The circuit board at the tail of a small robot rests on the spine at its front edge only. I need a support for its right rear corner. In mm: x back from the middle crank, y right from the centre, z up from the floor.

At the spine there is a brass pillar lying crosswise at x 39.53, z 21.5, with a 1.05 bore open at y 3.4. A pin crosses that bore at y 0 and fills it to y 0.5. The board slopes down 8° toward the tail. It has a 1.05 hole at x 50.6, y 6.2, with its underside there at z 22.3, and it is 0.8 thick. It is lowered on square to its own face.

Plugging in the charger from below puts about 1.3 N on this corner. The tail cover ends at x 61. Both ends are soldered. Twenty a year.

Two holes of 1.05 mm call for a 1.0 mm wire. I bend it from spring steel and copper-plate it, so that it takes solder at both ends.

One end goes 2.4 mm into the pillar and stops at y 1.0, half a millimetre short of the cross pin. The wire then runs out to y 7.8 and back to x 56, turns down and forward in a loop, and comes up under the board. Its last stretch stands square to the board, so the board drops straight over it. It ends 0.4 mm above the top face, which leaves a tip to solder.

The charger's 1.3 N acts 11 mm behind the pillar: 14 N mm, or about 150 MPa where the long run begins. Spring steel takes that without a set. The loop stays 4 mm inside the end of the tail cover.

The part in build123d (millimetres):

```python
"""Right tail stay. tail_stay(RIGHT) lays out its wire; the legs, hangers, feelers and other pieces below belong to the rest of the robot."""

from math import cos, degrees, radians, sin, tan
from build123d import *

LEFT, RIGHT = -1, 1
SIDES = (LEFT, RIGHT)
ON_BASE = (Align.CENTER, Align.CENTER, Align.MIN)
WIRE_D = 1.0  # rods, rails, pins, posts and copper-plated stays
SOLDER_PLAY = 0.05
FINE_PLAY = 0.03
BEND_R = 1.5
CHEEK_IN, CHEEK_T = 2.6, 0.8
CHEEK_OUT = CHEEK_IN + CHEEK_T
BAR_LOW = 14.8
BAR_HIGH = 17.2
BAR_H = BAR_HIGH - BAR_LOW
PILLAR_D = 3.0
PIVOT_Z, FRONT_PIVOT_X, REAR_PIVOT_X, PIVOT_BUSH_D, PIVOT_BUSH_L = 21.5, -18.0, 37.0, 2.0, 2.0
PILLAR_STEP = PIVOT_BUSH_L / 2 + FINE_PLAY + PILLAR_D / 2
FRONT_BUSH_X = FRONT_PIVOT_X - 0.4
FRONT_PILLAR, REAR_PILLAR = (FRONT_BUSH_X - PILLAR_STEP, PIVOT_Z), (REAR_PIVOT_X + PILLAR_STEP, PIVOT_Z)
HORN_HIGH = 23.5
MOTOR_SCREW_D = 1.6
MOTOR_SCREW_L = 2.5
ROD_Y = 8.0
COUPLING_Y = 9.8
COUPLING_Z = 16.7
HOOP_X = 6.5
HOOP_Z = 25.3
HOOP_D, HOOP_R = 1.4, 2.0
ROD_OVER = 1.2
LEG_D = 0.6
THIGH_Z, HIP_BEND_R, KNEE_R = 11.7, 1.2, 1.2
THIGH_L = {"front": 13.5, "middle": 14.5, "rear": 11.0}
FEET = {"front": (-16.5, 16.5), "middle": (0.0, 27.0), "rear": (21.0, 17.0)}  # from the hip: back, and out along the thigh
SLEEVE_D = 1.4
SLEEVE_TIP = 1.0  # solid rubber beyond the wire, to wear
HIP_LOW = 3.2
RAIL_Y = 10.5
RAIL_Z = 5.5
CRADLE_REAR_X = 21.0
HOOK_R, HOOK_TIP = WIRE_D + 0.02, 0.8
HANGER_Y, PORTAL_Z, CRADLE_ARM_Z = RAIL_Y - HOOK_R, 24.9, 13.6
SADDLE_R = (PIVOT_BUSH_D + WIRE_D) / 2 + 0.02
CROSS_ROD_AT, STEERING_ARM_TOP = (-24.0, 11.6), 20.0
BOARD_T = 0.8
STAY_Y, STAY_OVER, STAY_DEPTH = 7.0, 0.4, 2.4
FACE_X = -32.8
FACE_LEAN = 8
FEELER_D, FEELER_Y, FEELER_ANCHOR, FEELER_ROOT, FEELER_L, FEELER_ROOT_R = 0.4, 4.8, -22.1, -36.5, 36.0, 2.0
FEELER_HOOK_R = 0.45
FEELER_Z = HORN_HIGH - SOLDER_PLAY - FEELER_D / 2
FEELER_BENDS = {LEFT: (32, 32, -22), RIGHT: (0, 54, 14)}  # at the root, along the arc, and the tilt of its plane
SIDE_EYE_D = 4.2
SIDE_EYE_L = 3.2
SIDE_EYE_TURN = 30
LAMP_D = 3.0
LEAD_W = 0.5
LEAD_PITCH = 2.54
LEAD_L = 1.1
CELL_Z = 4.0
TAPE_T = 0.2
CLIP_D = 0.6
CLIP_R = 1.2
CLIP_UP = -10.0
CLIP_SAG = 0.2
CLIP_X = -22.2
CLIP_TIP = (1.2, 0.2)
TAIL_AT = (36.2, 24.3)
TAIL_DROOP = 8
TAIL_Y, TAIL_X, TAIL_Z, TAIL_LOOP, TAIL_HOLE = 7.8, 56.0, 18.4, 4.6, (14.5, 6.2)
SIGNAL_D = 0.5
HARNESS_Y = -5.0
HARNESS_PITCH = 0.6
TIE_W = 0.8
TIE_T = 0.15
GROMMET_D = 2.0
GROMMET_BORE = 0.8
GROMMET_L = 2.0


def wire_runs(corners, radii):
    """Straights and arcs of a wire bent at the corners: (start, end) or (start, middle, end, angle, radius)."""
    corners = [Vector(c) for c in corners]
    radii = radii if isinstance(radii, (list, tuple)) else [radii] * (len(corners) - 2)
    runs, here = [], corners[0]
    for before, corner, after, r in zip(corners, corners[1:], corners[2:], radii):
        into, out = (corner - before).normalized(), (after - corner).normalized()
        half = radians(into.get_angle(out)) / 2
        start, end = corner - into * r * tan(half), corner + out * r * tan(half)
        if (start - here).length > 1e-5:
            runs.append((here, start))
        runs.append((start, corner + (out - into).normalized() * r * (1 / cos(half) - 1), end, degrees(2 * half), r))
        here = end
    return runs + [(here, corners[-1])]


def bent_wire(d, corners, radii, bore=0.0):
    runs = wire_runs(corners, radii)
    with BuildPart() as wire:
        with BuildLine() as path:
            for run in runs:
                Line(*run) if len(run) == 2 else ThreePointArc(*run[:3])
        with BuildSketch(Plane(runs[0][0], z_dir=Vector(corners[1]) - Vector(corners[0]))):
            Circle(d / 2)
            if bore:
                Circle(bore / 2, mode=Mode.SUBTRACT)
        sweep(path=path.line)
    return wire.part


def make_grommet():
    with BuildPart() as grommet:
        Cylinder(GROMMET_D / 2, GROMMET_L, align=ON_BASE)
        Hole(GROMMET_BORE / 2)
    return grommet.part


TAIL = Pos(TAIL_AT[0], 0, TAIL_AT[1]) * Rot(0, TAIL_DROOP, 0)


def knee_and_foot(pair, side):
    """About the hip's axis and above the floor."""
    back, out = FEET[pair]
    return Vector(0, side * THIGH_L[pair], THIGH_Z), Vector(back, side * out, SLEEVE_D / 2)


def leg_corners(pair, side):
    """Hip pin, thigh and shin."""
    knee, tip = knee_and_foot(pair, side)
    return [(0, 0, HIP_LOW), (0, 0, THIGH_Z), knee, tip + (knee - tip).normalized() * SLEEVE_TIP]


def hanger(x, side):
    """The hook round a low rail, from its tip to the foot of the upright."""
    low = RAIL_Z - HOOK_R
    return [(x, side * (RAIL_Y + HOOK_R), RAIL_Z + HOOK_TIP), (x, side * (RAIL_Y + HOOK_R), low), (x, side * HANGER_Y, low)]


def front_hanger_half(side):
    x = FRONT_PIVOT_X
    return hanger(x, side) + [(x, side * HANGER_Y, PORTAL_Z), (x, side * SADDLE_R, PORTAL_Z), (x, side * SADDLE_R, PIVOT_Z - SADDLE_R)]


def rear_hanger_half(side):
    x = REAR_PIVOT_X
    arm = [(CRADLE_REAR_X, side * HANGER_Y, CRADLE_ARM_Z), (x, side * HANGER_Y, CRADLE_ARM_Z)]
    return hanger(CRADLE_REAR_X, side) + arm + [(x, side * SADDLE_R, CRADLE_ARM_Z), (x, side * SADDLE_R, PIVOT_Z + SADDLE_R)]


def steering_arm():
    """Down the front hanger, forward, and over the cross rod."""
    x, hook_x, z = FRONT_PIVOT_X - WIRE_D, CROSS_ROD_AT[0] - HOOK_R, CROSS_ROD_AT[1] + HOOK_R
    return WIRE_D, [(x, 0, STEERING_ARM_TOP), (x, 0, z), (hook_x, 0, z), (hook_x, 0, CROSS_ROD_AT[1] - WIRE_D / 2)], [BEND_R, HOOK_R]


def both_halves(half, radii):
    return WIRE_D, half(LEFT) + half(RIGHT)[::-1], radii + radii[::-1]


def tail_stay(side):
    """Out of the rear pillar, back along the tail, round the loop and up through the rear board."""
    x, z = REAR_PILLAR
    under, top = ((TAIL * Pos(TAIL_HOLE[0], side * TAIL_HOLE[1], h)).position for h in (-5.0, BOARD_T + STAY_OVER))
    corners = [(x, side * (CHEEK_OUT - STAY_DEPTH), z), (x, side * TAIL_Y, z), (TAIL_X, side * TAIL_Y, TAIL_Z), (TAIL_X - 1.5, side * (TAIL_HOLE[1] - 1.0), TAIL_Z - TAIL_LOOP), under, top]
    return WIRE_D, corners, [BEND_R, 1.2, 1.2, BEND_R]


def feeler(side):
    """Down through the front board, forward under it and through its eyelet, and out in a long arc."""
    root, arc, tilt = (radians(a) for a in FEELER_BENDS[side])
    way = lambda a: Vector(-cos(a), side * sin(a) * cos(tilt), sin(a) * sin(tilt))
    radius = (FEELER_L - 4) / arc
    reach = radius * tan(arc / 2) + 2
    start = Vector(FEELER_ROOT, side * FEELER_Y, FEELER_Z)
    hook = [Vector(FEELER_ANCHOR, side * FEELER_Y, z) for z in (HORN_HIGH + BOARD_T + STAY_OVER, FEELER_Z)]
    corners = [*hook, *[start] * bool(root), start + way(root) * reach, start + (way(root) + way(root + arc)) * reach]
    return FEELER_D, corners, [FEELER_HOOK_R, *[FEELER_ROOT_R] * bool(root), radius]


FACE = Location(Plane((FACE_X, 0, PIVOT_Z), x_dir=(0, -1, 0), z_dir=(-cos(radians(FACE_LEAN)), 0, -sin(radians(FACE_LEAN)))))


def cell_clip():
    """Through the face board, down its front and back under the cell, which it presses up against the guard's roof. It gives way to 0.5 of swelling."""
    leg, top = ((FACE * Pos(0, CLIP_UP, h)).position for h in (-STAY_OVER, BOARD_T + SOLDER_PLAY + CLIP_D / 2))
    high = CELL_Z - TAPE_T - CLIP_D / 2
    low = high - CLIP_SAG
    corners = [leg, top, (top.X + (top.Z - low) * tan(radians(FACE_LEAN)), 0, low), (CLIP_X, 0, high), (CLIP_X + CLIP_TIP[0], 0, high - CLIP_TIP[1])]
    return CLIP_D, corners, [CLIP_D, CLIP_R, CLIP_R]


STAY_FRONT_X = FACE_X - BOARD_T - STAY_OVER
WIRES = {
    "hoop": (HOOP_D, [(-HOOP_X, -ROD_Y, COUPLING_Z - ROD_OVER), (-HOOP_X, -ROD_Y, HOOP_Z), (-HOOP_X, COUPLING_Y, HOOP_Z), (ROD_OVER, COUPLING_Y, HOOP_Z)], HOOP_R),
    **{f"{name}_{pair}_leg": (LEG_D, leg_corners(pair, side), [HIP_BEND_R, KNEE_R]) for name, side in (("left", LEFT), ("right", RIGHT)) for pair in ("front", "rear")},
    "middle_leg": (LEG_D, leg_corners("middle", LEFT), [HIP_BEND_R, KNEE_R]),
    "front_hanger": both_halves(front_hanger_half, [HOOK_R, HOOK_R, BEND_R, BEND_R, SADDLE_R]),
    "rear_hanger": both_halves(rear_hanger_half, [HOOK_R, HOOK_R, BEND_R, BEND_R, BEND_R, SADDLE_R]),
    "steering_arm": steering_arm(),
    "head_stay": (WIRE_D, [(0, CHEEK_OUT - STAY_DEPTH, 0), (0, STAY_Y, 0), (STAY_FRONT_X - FRONT_PILLAR[0], STAY_Y, 0)], BEND_R),
    "left_tail_stay": tail_stay(LEFT),
    "right_tail_stay": tail_stay(RIGHT),
    "left_feeler": feeler(LEFT),
    "right_feeler": feeler(RIGHT),
    "cell_clip": cell_clip(),
}


def make_steering_arm():
    return bent_wire(*WIRES["steering_arm"])


def lead_pair(x, y, level=False):
    return [(x + way * LEAD_PITCH / 2, y) if level else (x, y + way * LEAD_PITCH / 2) for way in SIDES]


def make_side_eye():
    """A phototransistor in a black sleeve, turned outward."""
    with BuildPart() as eye:
        with Locations(Rot(0, SIDE_EYE_TURN, 0)):
            Cylinder(SIDE_EYE_D / 2, 2 * SIDE_EYE_L)
            with Locations((0, 0, SIDE_EYE_L)):
                Cylinder(LAMP_D / 2 + 0.2, 2.4, mode=Mode.SUBTRACT)
            with Locations((0, 0, SIDE_EYE_L - LAMP_D / 2)):
                Sphere(LAMP_D / 2)
        split(bisect_by=Plane.XY, keep=Keep.TOP)
        with Locations(*[(x, y, -LEAD_L) for x, y in lead_pair(0, 0)]):
            Box(LEAD_W, LEAD_W, LEAD_L, align=ON_BASE)
    return eye.part


def make_harness_tie():
    """Lacing tape round the harness and the left cheek's bar or neck, which keeps the wires out of the cranks and thighs."""
    outer, half = HARNESS_Y - SIGNAL_D / 2, HARNESS_PITCH + SIGNAL_D / 2
    upper = [(-CHEEK_IN, BAR_H / 2), (-CHEEK_OUT, BAR_H / 2), (outer, half)]
    held = upper + [(y, -z) for y, z in upper[::-1]]
    with BuildPart() as tie:
        with BuildSketch(Plane.YZ):
            Polygon(*held, align=None)
            offset(amount=TIE_T)
            Polygon(*held, align=None, mode=Mode.SUBTRACT)
        extrude(amount=TIE_W / 2, both=True)
    return tie.part


def make_motor_screw():
    """ISO 7045 M1.6."""
    with BuildPart() as screw:
        Cylinder(1.6, 1.3, align=ON_BASE)
        fillet(screw.edges().sort_by(Axis.Z)[-1], 0.65)
        Cylinder(MOTOR_SCREW_D / 2, MOTOR_SCREW_L, align=(Align.CENTER, Align.CENTER, Align.MAX))
        with Locations((0, 0, 1.3)):
            Box(1.6, 0.4, 1.4, mode=Mode.SUBTRACT)
            Box(0.4, 1.6, 1.4, mode=Mode.SUBTRACT)
    return screw.part


side_eye, screw, steering_arm, grommet, tie = make_side_eye(), make_motor_screw(), make_steering_arm(), make_grommet(), make_harness_tie()

result = bent_wire(*WIRES['right_tail_stay'])
```
